This plate is the floor of a small indoor quadcopter's electronics deck, ten a year, and an inflated body beneath presses its middle up with 45 N. From its centre, x forward, in mm: M3 pillars stand above at (±46, ±32) and below at 46 on both axes; a power board has M3 holes on a 30.5 square round (-6, 40); a computer, turned -8°, its front edge centred on (104, -8), has M2.5 holes 3.5 and 61.5 behind that edge, 49 apart; an 81.5 x 50 autopilot lies at (-48, -3.5); 30 x 14 speed controllers hang at (20, 49), (-74, 31), (-73, -4), (68, -8), turned 90, 175, 240, -55°; an 18 wide power module lies at (3.5, -59), turned 25°, a plug at (-54, -55). Leads and a central 8 mm hexagon fitting pass through, and propellers sweep 64 round (±107.5, ±107.5).

The plate carries bare boards, so it should insulate. FR4 circuit laminate does, and a board shop routs ten without tooling.

The thickness follows from the body's push. Taken as a round plate on a 46 mm radius, 1.6 mm of FR4 (22 GPa) domes by about 0.7 mm under 45 N. At 1.0 mm it would dome by nearly 3 mm.

The outline is broad across the middle and narrower toward both ends. A nose, turned 8°, runs out under the computer, and two ears carry the power module and the plug. All of it stays about 7 mm or more outside the propellers' circles in plan. Inside corners of the outline have at least 1 mm radius for the router.

Slots beside the speed controllers take their cable ties. At one controller the tie runs round the plate's edge and needs only a single slot. The power module is tied through two slots and round its ear. Three windows pass the leads. The one at (32, 34) ends at y = 40, which leaves a web of 1 mm to the tie slot at (27.7, 43). If it ran on to y = 42, the slot would break 0.95 mm into it, and the tie could creep into the window and slacken. The central opening is 10 mm square with 4 mm corners, and clears the fitting's hexagon, 9.2 mm over its corners.

The part in build123d (millimetres):

```python
"""Lower plate."""

import math
from build123d import *

UP = (Align.CENTER, Align.CENTER, Align.MIN)
PLATE_T = 1.6
SMALL_TIE_W, SMALL_TIE_T = 2.5, 1
PLATE_X, PLATE_Y, TAB_Y, TAB_X, SHOULDER_X = 90, 59, 28.5, 56, 27
TAB_CHAMFER = 4
ROUTER_R = 1
M3_HOLE, M25_HOLE = 3.2, 2.7
CORNERS = ((1, 1), (-1, 1), (-1, -1), (1, -1))
DECK_SPACERS = [(46 * i, 32 * j) for i, j in CORNERS]
FRAME_SPACER_R = 46
FRAME_SPACERS = [(FRAME_SPACER_R, 0), (0, FRAME_SPACER_R), (-FRAME_SPACER_R, 0), (0, -FRAME_SPACER_R)]  # the pillars below
CONNECTOR_HOLE = 10
LEAD_WINDOWS = [(-34, 31, 14, 14, 0, 3), (-34, -33, 12, 8, 0, 3), (32, 34, 14, 12, 0, 3)]  # leads pass the lower plate here; the last window stops 1 short of a tie slot
PDB_AT = (-6, 40)
PDB_PITCH = 30.5
PDB_HOLES = [(PDB_PITCH / 2 * i, PDB_PITCH / 2 * j) for i, j in CORNERS]
PC_AT = (104, -8, -8)
PC_W = 56.5
PC_HOLES = [(-3.5 - 58 * i, 24.5 * j) for i in (0, 1) for j in (1, -1)]  # 58 x 49, from the board's outer end
NOSE_L, NOSE_X = 46, 66  # the lower plate runs on under the computer, from its tab's end
ESC_W = 14
ESC_PLACES = [(20, 49, 90), (-74, 31, 175), (-73, -4, 240), (68, -8, -55)]
ESC_TIE_X = -6
PLUG_AT = (-11, -66)
PLUG_ANGLE = 25
MODULE_L = 30
MODULE_W = 18
MODULE_TIES = (-5, 5)
MODULE_EAR_L = 24
MODULE_X = MODULE_L / 2 + 1
BALANCE_AT = (-54, -55)
DOT_D = 8
DOT_ROOT = (-30, -48)


def post(x, y, z0, z1, d, mode=Mode.ADD):
    with Locations((x, y, min(z0, z1))):
        Cylinder(d / 2, abs(z1 - z0), align=UP, mode=mode)


def placed(x, y, angle, u, v):
    """The point u, v of something that lies at x, y and is turned by angle."""
    c, s = math.cos(math.radians(angle)), math.sin(math.radians(angle))
    return x + u * c - v * s, y + u * s + v * c


MODULE_AT = placed(*PLUG_AT, PLUG_ANGLE, MODULE_X, 0)
PC_SCREWS = [placed(*PC_AT, *at) for at in PC_HOLES]
PDB_SCREWS = [placed(*PDB_AT, 0, *at) for at in PDB_HOLES]
LOWER_HOLES = [(*at, size) for places, size in ((DECK_SPACERS + FRAME_SPACERS + PDB_SCREWS, M3_HOLE), (PC_SCREWS, M25_HOLE)) for at in places]
TIE_SLOT = (SMALL_TIE_W + 1.4, SMALL_TIE_T + 0.8)
LOWER_OPENINGS = [(0, 0, CONNECTOR_HOLE, CONNECTOR_HOLE, 0, 4), *LEAD_WINDOWS,
                  *[(*placed(*at, ESC_TIE_X, side * (ESC_W + SMALL_TIE_T + 0.4) / 2), *TIE_SLOT, at[2], 0.6) for at in ESC_PLACES for side in (1, -1)],
                  *[(*placed(*MODULE_AT, PLUG_ANGLE, x, (MODULE_W + SMALL_TIE_T + 0.4) / 2), *TIE_SLOT, PLUG_ANGLE, 0.6) for x in MODULE_TIES]]


def plate_outline(nose):
    half = [(nose, TAB_Y), (TAB_X, TAB_Y), (SHOULDER_X, PLATE_Y), (-SHOULDER_X, PLATE_Y), (-TAB_X, TAB_Y), (-PLATE_X, TAB_Y)]
    with BuildSketch() as outline:
        Polygon(*half, *[(x, -y) for x, y in reversed(half)], align=None)
        chamfer([v for v in outline.vertices() if round(abs(v.X), 3) in (nose, PLATE_X)], TAB_CHAMFER)
        for places, radius in (((SHOULDER_X,), 16), ((TAB_X,), 7), ((nose, nose - TAB_CHAMFER, PLATE_X, PLATE_X - TAB_CHAMFER), 3)):
            fillet([v for v in outline.vertices() if round(abs(v.X), 3) in places], radius)
    return outline.sketch


def plate_face(outline, openings):
    with BuildSketch() as face:
        add(outline)
        for x, y, length, width, angle, radius in openings:
            with Locations((x, y)):
                RectangleRounded(length, width, radius, rotation=angle, mode=Mode.SUBTRACT)
    return face.sketch


def lower_face():
    """A broad middle with narrower ends, a nose under the computer, and ears under the power module and the balance plug."""
    with BuildSketch() as outline:
        add(plate_outline(NOSE_X))
        with Locations(placed(*PC_AT, -NOSE_L / 2, 0)):
            RectangleRounded(NOSE_L, PC_W, 3, rotation=PC_AT[2])
        with Locations(placed(*MODULE_AT, PLUG_ANGLE, (MODULE_EAR_L - MODULE_L) / 2, MODULE_W / 2)):
            RectangleRounded(MODULE_EAR_L, 2 * MODULE_W, 2, rotation=PLUG_ANGLE)
        SlotCenterPoint([(a + b) / 2 for a, b in zip(DOT_ROOT, BALANCE_AT)], BALANCE_AT, DOT_D)
        for amount in (ROUTER_R, -ROUTER_R):  # rounds the inside corners
            offset(amount=amount)
    return plate_face(outline.sketch, LOWER_OPENINGS)


face = lower_face()
holes = LOWER_HOLES

with BuildPart() as board:
    extrude(face, amount=PLATE_T)
    for x, y, d in holes:
        post(x, y, 0, PLATE_T, d, Mode.SUBTRACT)

result = board.part
```
